Each of a rover's four wheels is a drum: a rim on two flat discs. This is the disc on the outboard side, which alone brings the drive torque to the rim. Four a year.

Datum: the wheel's axis and the rim's outboard edge.
- Rim: aluminium tube, 177 mm bore; the disc is joined to it for good and may not stand out past its edge.
- Drive flange: its flat face, 98 mm across, lies 3 mm inside that edge. A 22 mm boss in its middle rises flush with the edge. Four M5 screws on an 88 mm circle come from outside.

Torque reaches 20 N m, and the disc takes half of a 1,000 N landing. Sand gets into the drum and has to fall out again, and every gram in the wheel counts. The disc is seen from outside.

The flange's face and the rim's edge leave 3 mm, so a flat 3 mm sheet fills the space exactly. Laser cutting from 6061 gives the whole shape in one step, and 6061 welds to the rim.

The outside is 176.7 mm, which drops into the 177 mm bore with 0.3 mm to spare and needs little filler. The centre hole is 22.3 mm, to pass the boss, with four 5.5 mm holes for the screws.

Four curved slots, 17 mm wide with 20 mm round ends, save mass, but they let out only the sand that lies deeper than 18 mm: they end at 70.5 mm radius, and the rim's bore is at 88.5 mm. The spokes between them are 18.7 mm wide at the narrowest. At 20 N m each carries about 20 / 0.0595 / 4 = 84 N, or 1.5 MPa in shear, and a landing on one spoke adds 500 / 56 = 9 MPa.

The rest leaves by four notches, 12 mm wide and 9 mm deep, which are open at the disc's edge. Each comes to the bottom once a turn, and no lip stands there between the sand and the way out. Round 4.5 mm holes near the edge would stop 4.3 mm short of the rim's bore, and damp sand or grit would clog them. The notches lie at the spokes' outer ends, since over a slot they would leave a band of only 9 mm. Here 17.8 mm is left on either side, between notch and slot. A spoke's load parts to both sides, 35.6 mm together, so the spoke's own 18.7 mm stays the narrowest place on its way. The weld runs in four arcs from notch to notch, and must leave the notches free. Tumbling breaks the edges before welding, and paint follows it.

The part in CadQuery (millimetres):

```python
"""Outer disc. z = 0 is its inboard face, on the drive flange; the rim's outboard edge is at z = 3."""

import math
import cadquery as cq

SIDE_PLAY = 0.3
CLEAR = {3: 3.4, 4: 4.5, 5: 5.5, 6: 6.6, 8: 9.0}
RIM_D, RIM_WALL, DISC_T = 180, 1.5, 3
SLOTS, SLOT_R, SLOT_W, SLOT_SPAN, SLOT_END_D = 4, 62, 17, 52, 20
NOTCH_W, NOTCH_DEPTH, NOTCH_CORNER_R = 12, 9, 3
HUB_PCD = 88
DRIVE_BOSS_D = 22


def polar(radius, angle):
    return radius * math.cos(math.radians(angle)), radius * math.sin(math.radians(angle))


def ring(circle, count=4, start=45):
    return [polar(circle / 2, start + k * 360 / count) for k in range(count)]


bore = DRIVE_BOSS_D
edge_r = (RIM_D - SIDE_PLAY) / 2 - RIM_WALL

disc = (
    cq.Workplane("XY")
    .circle(edge_r)
    .circle((bore + 0.3) / 2)
    .pushPoints(ring(HUB_PCD))
    .circle(CLEAR[5] / 2)
    .extrude(DISC_T)
)

half = SLOT_SPAN / 2
inner_r, outer_r = SLOT_R - SLOT_W / 2, SLOT_R + SLOT_W / 2
end_x, end_y = polar(SLOT_R, half)
cap_x, cap_y = polar(SLOT_W / 2, half + 90)
slot = (
    cq.Workplane("XY")
    .moveTo(*polar(outer_r, -half))
    .threePointArc((outer_r, 0), polar(outer_r, half))
    .threePointArc((end_x + cap_x, end_y + cap_y), polar(inner_r, half))
    .threePointArc((inner_r, 0), polar(inner_r, -half))
    .threePointArc((end_x + cap_x, -end_y - cap_y), polar(outer_r, -half))
    .close()
    .extrude(DISC_T)
)
slot_ends = (
    cq.Workplane("XY")
    .pushPoints([p for side in (-1, 1) for p in ring(2 * SLOT_R - 5, SLOTS, 45 + side * half)])
    .circle(SLOT_END_D / 2)
    .extrude(DISC_T)
)

# sand leaves here along the rim's bore; the weld keeps clear
notch = (
    cq.Workplane("XY")
    .box(2 * NOTCH_DEPTH, NOTCH_W, DISC_T, centered=(True, True, False))
    .edges("|Z")
    .fillet(NOTCH_CORNER_R)
    .translate((edge_r, 0, 0))
)

for k in range(SLOTS):
    turn = k * 360 / SLOTS
    disc = disc.cut(slot.rotate((0, 0, 0), (0, 0, 1), 45 + turn))
    disc = disc.cut(notch.rotate((0, 0, 0), (0, 0, 1), turn))

result = disc.cut(slot_ends)
```
